- Turns in a pipette's handle and moves the plunger that drives the pistons.
- Datum: the outer face of the first bearing; plus runs toward the gear.
- Plunger: its nut, 8 mm long and tapped to suit this screw, moves 17 mm between −27 and −2. The screw's free end enters a hollow that narrows to 4.3 mm.
- Thrust: up to 37 N toward plus. With the motor off, a spring's 28 N must not turn the screw.
- Bearings: 3 mm bore, inner ring 4.3 mm outside, at 0 to 3 and 5 to 8. They are pressed on.
- Gear: 3.04 mm bore from 8 to 16.6, with a flat 1.12 mm from the axis from 10 onward. It can give 32 N mm and turns at 443 rpm at most.
- Encoder disc: 0.3 mm thick, 2.1 mm bore, between two 0.3 mm washers that start at 17, under an M2 nut 2.2 mm high. It must run true.
- Greased; 5,000 a year.

Holding position without current decides the thread. M4 x 1 has a lead angle whose tangent is 1 / (3.14 x 3.35) = 0.095, below a greased friction of about 0.15. A 2 mm lead would give 0.19 and could run back. The thread's 60° flanks raise that friction to 0.15 / cos 30° = 0.173, so driving 37 N takes 37 x 1.68 x (0.095 + 0.173) = 17 N mm, a little over half of what the gear can give.

The thread runs from −27 to −1, so the nut stays engaged over its whole travel. The 4 mm shoulder bears on the first bearing and stays inside its 4.3 mm inner ring.

I turn it from stainless 303, which cuts freely and does not rust. The 3 mm journal is ground for the bearings. A flat 1.1 mm from the axis is milled from 9.5 mm on, so both bearings sit on full round.

At 17 mm the shaft steps down to 2 mm. The disc centres on a plain length there, and a relief groove separates it from the M2 thread.

The model, in build123d:

```python
"""Lead screw. Its origin is the shoulder that bears on the lower bearing."""

from build123d import *

CUT = Mode.SUBTRACT
BEARINGS_X = (151, 156)
LEAD_X = 124
LEAD_D = 4
JOURNAL_D = 3
FLAT = 1.1
FLAT_X = 160.5
DISC_X = 168
DISC_T = 0.3
STUD_D = 2
STUD_L = 3.8
WASHER_T, RELIEF_W = 0.3, 0.5


def turned(profile, axis=Axis.X):
    """A round body from (place along the axis, radius) points."""
    with BuildPart() as p:
        with BuildSketch(Plane.XY if axis == Axis.X else Plane.ZX):
            Polygon(*profile, align=None)
        revolve(axis=axis)
    return p.part


def ring(start, end, d, bore=0, axis=Axis.X):
    return turned([(start, bore / 2), (end, bore / 2), (end, d / 2), (start, d / 2)], axis)


def block(x0, x1, y0, y1, z0, z1):
    return Solid.make_box(x1 - x0, y1 - y0, z1 - z0, Plane((x0, y0, z0)))


start, seat = LEAD_X - BEARINGS_X[0], DISC_X - BEARINGS_X[0]
a, b, c, end = LEAD_D / 2, JOURNAL_D / 2, STUD_D / 2, seat + STUD_L
with BuildPart() as p:
    add(turned([(start, 0), (start, a - 0.6), (start + 0.6, a), (0, a), (0, b), (seat - 0.2, b), (seat, b - 0.2), (seat, c),
                (end - 0.3, c), (end, c - 0.3), (end, 0)]))
    pilot = seat + WASHER_T + DISC_T  # centres the disc; the thread's relief lies beyond it
    add(ring(pilot, pilot + RELIEF_W, LEAD_D, STUD_D - 0.5), mode=CUT)
    add(block(FLAT_X - BEARINGS_X[0], end, FLAT, a, -a, a), mode=CUT)

result = p.part
```
